This plate closes one end of a linear slide's channel-shaped body and holds its servo motor in line with the screw. Positions are from the body's middle (y) and underside (z).
- Body end: 120 wide, 53.5 high. M4 threads at y ±56.5, z 45.5 and y ±51, z 5; two 4 mm dowels at y ±36, z 25, standing out 4.5.
- Motor: axis z 33, 60 mm flange 7 thick, pilot 50, M4 screws on a 70 circle put in from the motor side. Mass 1 kg, torque 1.91 N m, no thrust.
- The 30 mm shaft must reach at least 15 mm into the body.
- A cover 111 wide rests on top at z 69, held by M3 screws at y ±41, 5.5 outside the body's end; its raised middle has its underside at z 74. Its edges slope down from y ±51.1 and hang to z 66.8 beyond y ±53.3.
- The machine bed lies at z 0 and must touch only the body.
- An M4 earth screw is needed on one side, with a toothed washer between plate and terminal.
- Dry hall; 1,200 a year.

The load is small: 1 kg of motor and 1.91 N m. Position is what counts, so the plate is milled from 6061-T6 flat bar and anodised, with pilot bore, motor threads and dowel holes cut in one set-up from the body side. The motor face is then milled parallel to the inner face.

It is 11 mm thick. That leaves 19 mm of shaft inside the body and lets the motor's M4 threads run right through. The pilot bore is 50.02.

One dowel hole is round and the other is a slot 0.4 longer, so the pair fixes height and angle without fighting over spacing. The screw heads are sunk 5 mm. The upper counterbores would break through the side by 0.5 mm and leave a feather edge, so they run out square.

The outline follows the body up to its shoulders, then narrows to a neck 111 wide that carries the cover at z 69, drops to z 66.5 under its edges and rises under its middle. The lower edge stays 0.2 above the bed. The earth thread is in the side edge, 8 deep. Anodising insulates, so the earth relies on the toothed washer, which cuts through to the metal.

The part in CadQuery (millimetres):

```python
"""Motor plate."""

import math
import cadquery as cq

AXIS_Z = 33  # height of the screw
BREAK = 0.5  # lead-in chamfer of bores and spigots
PITCH = {3: 0.5, 4: 0.7, 5: 0.8, 6: 1, 12: 1}  # metric threads
CLEAR = {3: 3.4, 4: 4.5, 5: 5.5}  # clearance holes
CBORE = {3: 6.2, 4: 8}  # counterbores for ISO 4762 heads
DOWEL_FREE = 4.02
DOWEL_OUT = 4.5  # a dowel stands this far out of the base
REAM_STOCK, DOWEL_LEAD = 0.2, 0.3
DOWEL_SLOT = 0.4  # one dowel of each pair sits in a slot, and only clocks its piece
BASE_W = 120
WALL_TOP = 53.5
WALL_R = 8
LEDGE_Z = 32
PORT_HIGH = (56.5, 45.5)
PORT_LOW = (51, 5)
PORTS = [(side * y, z) for y, z in (PORT_HIGH, PORT_LOW) for side in (-1, 1)]
END_DOWELS = [(-36, 25), (36, 25)]
PLATE_T, PLATE_SINK = 11, 5
PLATE_LIFT = 0.2  # only the base bears on the machine's bed
NECK_R = 3  # inside corners of the outline
COVER_Y = 55.5
COVER_SEAT_Z = 69
PLATE_TOP = [(COVER_Y, 66.5, 0.5), (53, 66.5, NECK_R), (50.5, COVER_SEAT_Z, 1), (31.5, COVER_SEAT_Z, 3), (27, 73.5, 3)]
COVER_HOLE_Y = 41
COVER_HOLE_END = 5.5
COVER_TAP = 8
EARTH_Z, EARTH_TAP = 34, 8  # M4 in the plate's edge at +y
MOTOR_PCD = 70
PILOT_SEAT = 50.02
SIDE_Y = BASE_W / 2


def polar(diameter, angles):
    return [(diameter / 2 * math.cos(math.radians(a)), diameter / 2 * math.sin(math.radians(a))) for a in angles]


DIAGONALS = (45, 135, 225, 315)
MOTOR_SCREWS = polar(MOTOR_PCD, DIAGONALS)


def both(half):
    """Corners (u, v, radius) on the +u side, followed by their mirror images."""
    return [*half, *[(-u, v, r) for u, v, r in reversed(half)]]


def outline(corners):
    """A plate through corners (u, v, radius), with its inner face at x = 0."""
    body = cq.Workplane("YZ").polyline([(u, v) for u, v, _ in corners]).close().extrude(-PLATE_T)
    for u, v, radius in corners:
        if radius:
            body = body.edges(cq.selectors.NearestToPointSelector((-PLATE_T / 2, u, v))).fillet(radius)
    return body


def drilled_depth(d, depth):
    """Full depth of the tap drill under a blind thread."""
    return depth + 3 * PITCH[d]


def tapped(places, d, depth):
    """The cutter for a blind thread at the given places."""
    thread = places.circle(d / 2).extrude(-depth)
    drill = places.circle((d - PITCH[d]) / 2).extrude(-drilled_depth(d, depth))
    return thread.union(drill)


# The base's outside, with a neck that rises to the cover
shoulders = outline(both([(SIDE_Y, PLATE_LIFT, 0.5), (SIDE_Y, WALL_TOP, WALL_R)]))
neck = outline(both([(COVER_Y, LEDGE_Z, 0), *PLATE_TOP]))
plate = shoulders.union(neck)
plate = (
    plate.edges("|X")
    .filter(lambda e: abs(abs(e.Center().y) - COVER_Y) < 0.01 and LEDGE_Z < e.Center().z < WALL_TOP)
    .fillet(NECK_R)
)

# Screws
plate = (
    plate.faces("<X").workplane(origin=(0, 0, 0))
    .pushPoints(PORTS)
    .cboreHole(CLEAR[4], CBORE[4], PLATE_SINK, PLATE_T)
)
runouts = (
    cq.Workplane("XY")
    .pushPoints([(-(PLATE_T - PLATE_SINK / 2), side * (PORT_HIGH[0] + CBORE[4] / 2), PORT_HIGH[1]) for side in (-1, 1)])
    .box(PLATE_SINK, CBORE[4], CBORE[4])
)
plate = plate.cut(runouts)  # the upper counterbores run out square, with no feather edge

# Dowels: reamed blind holes with their lead-in, and chip room below
dowel_depth = DOWEL_OUT + 0.5
plate = (
    plate.faces(">X").workplane(origin=(0, 0, 0))
    .pushPoints(END_DOWELS)
    .cskHole(DOWEL_FREE, DOWEL_FREE + 2 * DOWEL_LEAD, 90, dowel_depth)
    .faces(">X").workplane(origin=(0, 0, 0))
    .pushPoints(END_DOWELS)
    .hole(round(DOWEL_FREE - REAM_STOCK, 1), dowel_depth + 1)
    .faces(">X").workplane(origin=(0, 0, 0))
    .pushPoints(END_DOWELS[:1])
    .slot2D(DOWEL_SLOT + DOWEL_FREE, DOWEL_FREE)
    .cutBlind(-dowel_depth)
)

# Cover threads
cover_holes = (
    cq.Workplane("XY", origin=(-(PLATE_T - COVER_HOLE_END), 0, COVER_SEAT_Z))
    .pushPoints([(0, side * COVER_HOLE_Y) for side in (-1, 1)])
)
plate = plate.cut(tapped(cover_holes, 3, COVER_TAP))

# 60 mm servo flange: pilot 50, four M4 on a 70 circle
plate = (
    plate.faces("<X").workplane(origin=(0, 0, AXIS_Z))
    .cskHole(PILOT_SEAT, PILOT_SEAT + 2 * BREAK, 90, PLATE_T)
    .faces("<X").workplane(origin=(0, 0, AXIS_Z))
    .pushPoints(MOTOR_SCREWS)
    .hole(4, PLATE_T)
)

# Earth screw
earth = cq.Workplane("ZX", origin=(-PLATE_T / 2, SIDE_Y, EARTH_Z)).pushPoints([(0, 0)])
plate = plate.cut(tapped(earth, 4, EARTH_TAP))

result = plate
```
